The rod of this air cylinder carries 2,356 N of push and 1,979 N of pull from piston to load. Up to 88 N may also act sideways, 77 mm ahead of the datum.

Datum: the shoulder behind the outer thread. Ahead of it, customers need M16 x 1.5, 32 mm long. Behind it:

- the cap's seal begins 8.5 mm back when the rod is retracted; bush and seal are for 20 mm
- the piston lies from 98 to 132 mm back, with a 14 mm bore and, halfway along it, an O-ring 14 x 2 that seals on the rod
- a plastic sleeve stands 30 mm forward from the piston: 18 mm bore up to 25.8 mm from the piston, then 20.2 mm; the 2.4 mm next to the piston are opened to 20.3 mm for an O-ring 17.5 x 1.5 that seals on the rod; the rod must trap the sleeve without squeezing it
- a nut behind the piston, M12 x 1.25, tapped 18 mm deep

Fitters must hold the rod while they tighten the load's lock nut. Damp, dusty air. 20,000 a year.

A sliding seal in damp air needs a smooth surface that resists rust, so I take stainless 420, turned at both ends and ground to 19.95 mm. The whole rod is 180 mm long.

The weakest outer section is the 13.8 mm thread relief. Push gives 2,356 / 150 = 16 MPa. The side load gives 88 × 77 = 6.8 N m, or 26 MPa.

For 26 mm ahead of the piston the rod steps down to 17.9 mm. The small step holds the plastic sleeve with 0.2 mm of play. The sleeve's O-ring has (20.3 - 17.9) / 2 = 1.2 mm of room for its 1.5 mm cord, so it is squeezed by about a fifth and seals. The shoulder at the piston takes the thrust. A 13.96 mm stub centres the piston, carries its O-ring and ends 0.5 mm short of its rear face, so the nut clamps the piston and not the stub. Pull puts 1,979 / 82 = 24 MPa on the 10.2 mm relief there, plus the nut's preload.

Two flats, 17 mm across, run 6.5 mm back from the datum and stop 2 mm short of the seal.

The part in CadQuery (millimetres):

```python
"""Piston rod."""

import cadquery as cq

STROKE = 25
BODY_L = 106 + STROKE
ROD_OUT = 37  # cap face to rod shoulder, retracted
CAP_L = 29.5
SPIGOT_L = 5.5
INNER_FACE = -CAP_L - SPIGOT_L
BARREL_L = BODY_L - 2 * CAP_L
BUFFER_PROUD = 1
PISTON_L = BARREL_L - 2 * (SPIGOT_L + BUFFER_PROUD) - STROKE
PISTON_BORE = 14
CUSHION_L = 30
CUSHION_BORE = 18
COLLAR_L = 4
SLEEVE_L = CUSHION_L - COLLAR_L
STUB_THREAD = 12
STUB_THREAD_L = 16
ROD_D = 19.95
ROD_THREAD = 16
ROD_THREAD_L = 32
ROD_RELIEF_D, ROD_RELIEF_W = 13.8, 3
FLATS_AF, FLATS_L = 17, 6.5
PISTON_AT = -ROD_OUT + INNER_FACE - BUFFER_PROUD - STROKE  # the piston's front face
ROD_END = PISTON_AT - PISTON_L - STUB_THREAD_L

STUB_D, SLEEVE_D = PISTON_BORE - 0.04, CUSHION_BORE - 0.1
STUB_END = PISTON_AT - PISTON_L + 0.5
STUB_RELIEF_D, STUB_RELIEF_W = 10.2, 2.5
ROD = [(d / 2, z) for d, z in [
    (0, ROD_THREAD_L), (ROD_THREAD - 2.4, ROD_THREAD_L), (ROD_THREAD, ROD_THREAD_L - 1.2), (ROD_THREAD, ROD_RELIEF_W), (ROD_RELIEF_D, ROD_RELIEF_W),
    (ROD_RELIEF_D, 0), (ROD_D - 1.2, 0), (ROD_D, -1.5), (ROD_D, PISTON_AT + SLEEVE_L), (SLEEVE_D, PISTON_AT + SLEEVE_L),
    (SLEEVE_D, PISTON_AT + 0.3), (SLEEVE_D - 0.6, PISTON_AT), (STUB_D, PISTON_AT), (STUB_D, STUB_END + 1), (STUB_D - 1, STUB_END),
    (STUB_RELIEF_D, STUB_END), (STUB_RELIEF_D, STUB_END - STUB_RELIEF_W), (STUB_THREAD, STUB_END - STUB_RELIEF_W),
    (STUB_THREAD, ROD_END + 1), (STUB_THREAD - 2, ROD_END), (0, ROD_END)]]

rod = cq.Workplane("XZ").polyline(ROD).close().revolve(360, (0, 0), (0, 1))
flats = (
    cq.Workplane("XY")
    .rarray(1, FLATS_AF + ROD_D, 1, 2)
    .rect(ROD_D, ROD_D)
    .extrude(-FLATS_L)
)

result = rod.cut(flats)
```
